- Closes one front corner of a mobile robot's base, in front of a laser scanner. Turned half round, the same piece serves the opposite rear corner.
- Datum: base centre and floor; this corner is at −x, −y.
- Runs from the front seam at x = 0 to the side seam at y = −165.
- Inner face: y = −325 in front, x = −323 at the side, 130 mm corner radius, against the edge of a metal frame at z = 287 to 290. A ledge covers it from z = 290.
- Brackets with 24 x 30 mm faces stand at x = −40 and −165 in front and y = −180 at the side, at z = 156 to 186 and again at 257 to 287.
- The scanner at (−260, −262) sees 270° in the plane z = 232 and needs 10 mm clear above and below.
- A shoe must reach pedals 73 mm high underneath.
- Knocks from feet and trolleys; wet mopping.
- Four a year.

The scanner needs an unbroken view round the corner, yet the panel should stay one piece. It is 5 mm ABS, routed flat and bent hot over a form; a laser would melt its edges and give off toxic fumes. The blank is about 431 x 175 mm with a single bend, so a simple form serves four pieces a year.

The slit runs from z = 222 to 242. It starts 20 mm from the front seam, goes round the bend and leaves through the side edge. One web by the front seam joins the upper and lower bands. Seen from the scanner it lies almost edge-on and hides about 2°. A kick could start a crack at a sharp corner beside this web, so the slit's two corners there have a 3 mm radius, which a 6 mm cutter leaves by itself. They narrow the slit only over its last 3 mm, about 0.2° of the view.

So thin a web can't support the upper band. Each band is bonded to its own three brackets, and the frame's edge backs the upper one.

The lower edge is at z = 115, which leaves 42 mm over the pedals for a shoe. Each seam edge stands back 0.2 mm. How far the lower band gives under a kick is to be tested.

CAD program (CadQuery, mm):

```python
"""Skirt slotted corner. A front corner; turned half round it is the other side's rear one. Side -1 stands before a laser scanner, and has no web there."""

import cadquery as cq

SEAM = 0.4
# a foot reaches the castors' pedals under the skirt; below the ledge
SKIRT_W, SKIRT_L, SKIRT_R = 656, 660, 135
SKIRT_LOW, SKIRT_TOP = 115, 290
SKIRT_T = 5
SKIRT_SEAM_Y = 165
# the laser scanners look out through the slit all round; a 6 mm cutter leaves r
SLIT_LOW, SLIT_TOP = 222, 242
SLIT_WEB = 20
SLIT_R = 3


def skirt_block(inset):
    """The skirt's full rounded block, its sides moved in by inset."""
    return (
        cq.Workplane("XY", origin=(0, 0, SKIRT_LOW))
        .rect(SKIRT_W - 2 * inset, SKIRT_L - 2 * inset)
        .extrude(SKIRT_TOP - SKIRT_LOW)
        .edges("|Z")
        .fillet(SKIRT_R - inset)
    )


slit = (
    cq.Workplane("XY", origin=(-SKIRT_W, -SKIRT_L, SLIT_LOW))
    .box(SKIRT_W - SLIT_WEB, SKIRT_L, SLIT_TOP - SLIT_LOW, centered=False)
    .edges("|Y and >X")
    .fillet(SLIT_R)  # no sharp corner beside the web, where a kick could start a crack
)

# the corner's share of the ring, half a seam short of its neighbours
corner = cq.Workplane("XY", origin=(-SKIRT_W, -SKIRT_L, 0)).box(
    SKIRT_W - SEAM / 2,
    SKIRT_L - SKIRT_SEAM_Y - SEAM / 2,
    2 * SKIRT_TOP,
    centered=False,
)

panel = skirt_block(0).cut(skirt_block(SKIRT_T)).intersect(corner).cut(slit)

result = panel
```
